A small force sensor hangs inside a housing by a rod end. This part joins the rod end to the housing's roof. Datum: the housing's vertical axis and the roof's underside.

- Rod end: 4 mm eye, 7 mm wide, its centre at (0, 25.5) and 23 mm below the roof. The eye's axis runs along x.
- An M4 countersunk screw comes down through the roof at (8.5, 25.5) and reaches 10 mm below it.
- An M4 screw through the eye holds the rod end.
- Room: between a 32 mm cylinder on the axis and the housing's 72 mm bore.
- Load: 100 N, up or down, at the eye.
- It must not give noticeably, since the sensor measures a hand's force. Dry inside. 40 a year.

The part is a short cantilever with two threads, so a sawn length of 10 mm square aluminium bar does it. Only drilling and tapping follow.

The roof screw lies 8.5 mm from the eye's centre. With half the rod end's width at 3.5 mm, a 10 mm bar puts its side exactly against the rod end. The 100 N load then bends the post with 0.85 Nm. On the 6 mm of bar that the 4 mm cross hole leaves, that is about 9 MPa, so it hardly gives.

The post is 30 mm long, which leaves 7 mm beyond the cross hole's centre. The roof thread is 11.5 mm deep for a screw that enters 10 mm, and its drill point ends well short of the cross hole. The cross thread runs right through. The bar's outer corner is 33.4 mm from the axis, inside the 36 mm radius of the bore.

The model, in CadQuery:

```python
"""Sensor post. Its origin lies on the roof's underside at (8.5, 25.5), and z runs down from there."""

import cadquery as cq

POST = 10
POST_H = 30
POST_EYE = 23

# M4 threads: the blind one is drilled three pitches further than it is tapped
D = 4
PITCH = 0.7
CORE = 3.3
TAPPED = 11.5
DRILLED = TAPPED + 3 * PITCH
TIP = DRILLED + 0.3 * CORE

blind_hole = (
    cq.Workplane("XZ")
    .polyline([
        (0, 0),
        (D / 2, 0),
        (D / 2, TAPPED),
        (CORE / 2, TAPPED),
        (CORE / 2, DRILLED),
        (0.1 / 2, TIP),
        (0, TIP),
    ])
    .close()
    .revolve(360, (0, 0), (0, 1))
)

eye = cq.Workplane("YZ", origin=(-POST / 2, 0, POST_EYE)).circle(D / 2).extrude(POST)

post = (
    cq.Workplane("XY")
    .box(POST, POST, POST_H, centered=(True, True, False))
    .cut(blind_hole)
    .cut(eye)
)

result = post
```
